In a warehouse robot's lift, a right-angle gearmotor of 7 kg must stand over its own pinion on a flat base plate; design the support, 300 a year, for a dry indoor machine. Take the point of the base under the pinion's axis as datum, with x towards the large gear that it drives. The gearbox's face lies 65 mm up, with a 55 mm pilot and four M6 threads on a 70 mm circle at 45°. The pinion, 64 mm across, and the large gear, 224 across and centred at x = 140, run between 28 and 48 mm up. The base offers M6 screws at (±26, ±53) and 6 mm dowels, 10 mm proud, at (0, ±53); round flanges of 78 mm stand at (41, ±99), and 50 mm post feet at (−25, ±90). The pinion passes up to 34 N m.

The pinion must mesh sideways with a gear that reaches under the motor, so the support has to be open at that end. Milled right through, it becomes two legs and a roof. I make it from one aluminium block, and cut the dowel holes and the gearbox's pilot in one set-up, because together they set the gears' centre distance.

The legs are 14 mm thick and 92 apart, which gives the pinion 14 mm on each side. Towards the large gear they end at x = 35. There their inner corners clear its teeth by 2.6 mm, and their outer corners pass the round flanges by only 0.5.

At 34 N m the tooth force is 1.1 kN along y. Even as a free cantilever of 55 mm, each leg with half of it would bend to only 13 MPa. The roof is 10 mm thick and stays 7 above the gears' teeth. One dowel hole is round; the other is a slot 6.8 mm long, so it only stops the bridge from turning and doesn't fight the spacing.

The model, in build123d:

```python
"""Motor bridge."""

import math
from build123d import *

def grid(x, y, at=(0, 0)):
    """Four places, x and y to either side of a point."""
    return [(at[0] + i * x, at[1] + j * y) for i in (-1, 1) for j in (-1, 1)]


def ring(circle, count, start=0, at=(0, 0)):
    """Places evenly spaced on a bolt circle."""
    turns = [math.radians(start + 360 * k / count) for k in range(count)]
    return [(at[0] + circle / 2 * math.cos(a), at[1] + circle / 2 * math.sin(a)) for a in turns]


SIDES = (-1, 1)  # the legs at -y and +y
PITCH = {3: 0.5, 4: 0.7, 5: 0.8, 6: 1.0, 8: 1.25, 10: 1.5}  # metric coarse threads
CLEAR = {3: 3.4, 4: 4.5, 5: 5.5, 6: 6.6, 8: 9.0}  # clearance holes
LEAD_IN = 0.5
BRIDGE_X, BRIDGE_W, BRIDGE_H, BRIDGE_T, BRIDGE_LEG = (-38, 35), 120, 65, 10, 14
BRIDGE_HOLES, BRIDGE_DOWELS = grid(26, (BRIDGE_W - BRIDGE_LEG) / 2), [(0, s * (BRIDGE_W - BRIDGE_LEG) / 2) for s in SIDES]
BRIDGE_TAP = 13
DOWEL_D = 6
DOWEL_DEEP = 12
DOWEL_SLOT = 6.8
LIFT_PILOT = 55
LIFT_GEARBOX_HOLES = ring(70, 4, 45)
LOW, HIGH = (Align.CENTER, Align.CENTER, Align.MIN), (Align.CENTER, Align.CENTER, Align.MAX)
UP = (0, 0, 1)
DOWN = (0, 0, -1)
TAIL = (1, 0, 0)


def facing(point, way, x=None):
    """A place whose z axis points along way."""
    return Plane(point, x_dir=x or (TAIL if abs(way[0]) < 0.5 else (0, 1, 0)), z_dir=way).location


def level(places, z, way=UP):
    return [facing((x, y, z), way) for x, y in places]


def tap(d, depth=None):
    """A tapped hole; a blind one is drilled three pitches deeper."""
    if depth is None:
        Hole(d / 2)
    else:
        Cylinder(d / 2, depth, align=HIGH, mode=Mode.SUBTRACT)
        Cylinder(tap_drill(d) / 2, depth + 3 * PITCH[d], align=HIGH, mode=Mode.SUBTRACT)


def tap_drill(d):
    return round(d - PITCH[d] + 0.01, 1)


def seat(d, depth):
    """A bore with its lead-in."""
    Cylinder(d / 2, depth, align=HIGH, mode=Mode.SUBTRACT)
    Cone(d / 2, d / 2 + LEAD_IN, LEAD_IN, align=HIGH, mode=Mode.SUBTRACT)


with BuildPart() as bridge:
    with Locations((sum(BRIDGE_X) / 2, 0)):
        Box(BRIDGE_X[1] - BRIDGE_X[0], BRIDGE_W, BRIDGE_H, align=LOW)
        Box(BRIDGE_W, BRIDGE_W - 2 * BRIDGE_LEG, BRIDGE_H - BRIDGE_T, align=LOW, mode=Mode.SUBTRACT)
    with Locations((0, 0, BRIDGE_H)):
        seat(LIFT_PILOT, BRIDGE_T)
    with Locations(*LIFT_GEARBOX_HOLES):
        Hole(CLEAR[6] / 2)
    with Locations(*level(BRIDGE_HOLES, 0, DOWN)):
        tap(6, BRIDGE_TAP)
    with Locations(*level(BRIDGE_DOWELS, 0, DOWN)):
        seat(DOWEL_D, DOWEL_DEEP)
    with BuildSketch():  # the second dowel only clocks the bridge
        with Locations(BRIDGE_DOWELS[1]):
            SlotOverall(DOWEL_SLOT, DOWEL_D, rotation=90)
    extrude(amount=DOWEL_DEEP, mode=Mode.SUBTRACT)

result = bridge.part
```
